A steel piston slides in an anodised aluminium cylinder and must never rub on it. Please design the ring that guides its lower end.

Datum is the piston's upper face, on which the ring lies. The cylinder bore is 16 H8. The piston's stem is 12.17 mm across where it passes through the ring. A return spring, 14.3 mm outside and of 0.9 mm wire, stands on the ring's upper side with up to 17 N. There is room for 3 mm of height.

The ring slides 13.1 mm each way at about 600 mm/s, lightly greased, for 3 million cycles. When the gripper meets work off centre, the ring takes a brief side load of up to 130 N. Surroundings reach 50 °C. It must slip on over the stem by hand. We need 800 a year.

Acetal slides well on anodised aluminium with little grease and doesn't score it. At 800 a year a plain ring is quickly turned and bored from rod in one chucking, then parted off and faced, with no mould to pay for.

The outside is 15.92 mm, which leaves 0.08 mm of play in the bore. The 12.2 mm hole has 0.03 mm on the stem, so the ring goes on by hand and still centres the piston.

A height of 2.5 mm fits the room. Less the 0.2 mm chamfers, 2.1 mm bears on the bore: 130 / (15.92 x 2.1) = 3.9 MPa, a modest pressure for a brief load. Wear over the full life is to be tested.

The flat upper face supports the spring's end coil all round. The chamfers keep sharp edges off the bore, and both ends are alike, so the ring can't be fitted upside down.

CAD program (build123d, mm):

```python
"""Guide ring."""

from build123d import *

RING_D, RING_BORE, RING_HEIGHT, RING_CHAMFER = 15.92, 12.2, 2.5, 0.2
outer_d = RING_D
bore = RING_BORE
length = RING_HEIGHT
edge = RING_CHAMFER

with BuildPart() as ring:
    with BuildSketch():
        Circle(outer_d / 2)
        Circle(bore / 2, mode=Mode.SUBTRACT)
    extrude(amount=length)
    chamfer(ring.edges().filter_by(GeomType.CIRCLE), edge)

result = ring.part
```
